- 600 a year, one for each robot arm.
- Keeps dust and splashed water out of the arm's hollow foot, to IP54, at the joint between the foot and its flat bottom cover.
- Upper face: a flat machined land in the foot, reaching from the edge of the opening at Ø105.7 to a round wall at Ø120.
- Lower face: the cover, a flat aluminium disc of Ø119.4 on the same centre.
- The gap between the faces is 2 mm. Metal seats outside the seal set it, so the screws can't close it further.
- The four cover screws lie on a 130 mm circle, outside the wall.
- No motion. The cover comes off now and then for service, and the seal should come away with it.

Metal seats fix the gap at 2 mm, so the seal only has to be thicker than that and soft enough not to bow the cover. I choose closed-cell EPDM foam, 3 mm thick. It is squeezed by a third, which takes up small errors in both faces, and closed cells don't soak up water.

A plain ring is enough, because the screws stand outside it. Its outside is Ø119.4, flush with the cover's disc and 0.3 mm clear of the wall. The bore is Ø108, which keeps the foam 1.15 mm back from the edge of the opening. That leaves a band 5.7 mm wide, on full support above and below.

The foam is self-adhesive on one side and sticks to the cover, so both come off together. A steel-rule die cuts the ring from sheet; it is a cheap tool for a flat shape.

The model, in CadQuery:

```python
"""Base gasket."""

import cadquery as cq

BASE_RECESS_D = 120
BASE_GASKET_BORE = 108
GASKET = 3  # closed-cell EPDM foam, self-adhesive on one side

BASE_COVER_D = BASE_RECESS_D - 0.6

gasket = (
    cq.Workplane("XY")
    .circle(BASE_COVER_D / 2)
    .circle(BASE_GASKET_BORE / 2)
    .extrude(GASKET)
)

result = gasket
```
